Loose pepper or tomato seed has to gather in a line where twenty suction needles pick it up. Design the trough's body; separate end plates will close it and carry it.

Datum: the pick-up line. The needles stand at 26.6 mm pitch, 505 mm from first to last, and stop about 2 mm above the trough's bottom. They come in on an arc of 98 mm radius, whose axis lies 93 mm above the stopped tips and 29 mm beyond them. On the side they come from, a fixed bar stands 32 mm from the datum. A needle may carry a 6 mm seed away.

An air vibrator on a flat pad, 36 × 72 mm, sits under the trough at mid-length and shakes it by 0.4 mm each way. Its mounts are screwed up or down to set its height, by up to 5 mm lower or 1.3 mm higher than given here. The trough is lifted out and tipped to empty it. 200 a year.

Shaken seed runs to the lowest line, so the section is a shallow V with its bottom on the pick-up line. Two bends in one sheet make it, with no seam for seed to lodge in.

- *Needle side:* a 30 mm lip rising at only 17°. Its edge is about 9 mm up, and the needle tips pass some 7 mm above it, so a 6 mm seed clears the edge. Nearer the bottom it does not: its far side sweeps an arc of 103 mm radius, and the lip comes within 100 mm of the axis, so the lip can knock it off the needle. For seed that big, set the trough 5 mm lower on its mounts; the lip then stays over 104 mm from the axis, and the seed passes. The lip ends 3 mm short of the fixed bar.
- *Floor:* 38 mm at 8°, which feeds seed slowly under vibration.
- *Back:* 48 mm at 45°. It holds the heap, gives the vibrator's pad a flat seat underneath, and serves as a chute when the trough is tipped.

The length of 560 mm leaves 27 mm beyond the end needles. I use 1.5 mm 304, stiff enough to shake as one piece and clean against seed.

The model, in build123d:

```python
"""Seed trough. The pick-up line runs along y at x = -11; z = 0 is the sheet's underside there, and the needles come from -x."""

import math
from build123d import *

TROUGH_THICK, TROUGH_LONG, TROUGH_V = 1.5, 560, -11  # the bottom of its V lies under the needles
TROUGH_LIP, TROUGH_FLOOR, TROUGH_BACK = (30, 163), (38, 8), (48, 45)  # length and angle of each


def toward(point, long, angle):
    return point[0] + long * math.cos(math.radians(angle)), point[1] + long * math.sin(math.radians(angle))


def folded(line, t, r=None):
    """Section of a bent strip: the sheet lies left of the line, and its inside radii are r, or else one thickness."""
    line, r = [Vector(p) for p in line], r or t
    ways = [(b - a).normalized() for a, b in zip(line, line[1:])]
    lefts = [Vector(-w.Y, w.X) for w in ways]
    other = [p + (a + b) * (t / (1 + a.dot(b))) for p, a, b in zip(line, lefts[:1] + lefts, lefts + lefts[-1:])]
    with BuildSketch() as sketch:
        Polygon(*line, *other[::-1], align=None)
        for p, q, a, b in zip(line[1:], other[1:], ways, ways[1:]):
            inner, outer = (q, p) if a.cross(b).Z > 0 else (p, q)
            fillet(sketch.vertices().sort_by_distance(inner)[0], r)
            fillet(sketch.vertices().sort_by_distance(outer)[0], r + t)
    return sketch.sketch


TROUGH_KNEE = toward((TROUGH_V, 0), *TROUGH_FLOOR)
TROUGH_LINE = [toward((TROUGH_V, 0), *TROUGH_LIP), (TROUGH_V, 0), TROUGH_KNEE, toward(TROUGH_KNEE, *TROUGH_BACK)]

with BuildPart() as trough:
    extrude(Plane.XZ * folded(TROUGH_LINE, TROUGH_THICK), TROUGH_LONG / 2, both=True)

result = trough.part
```
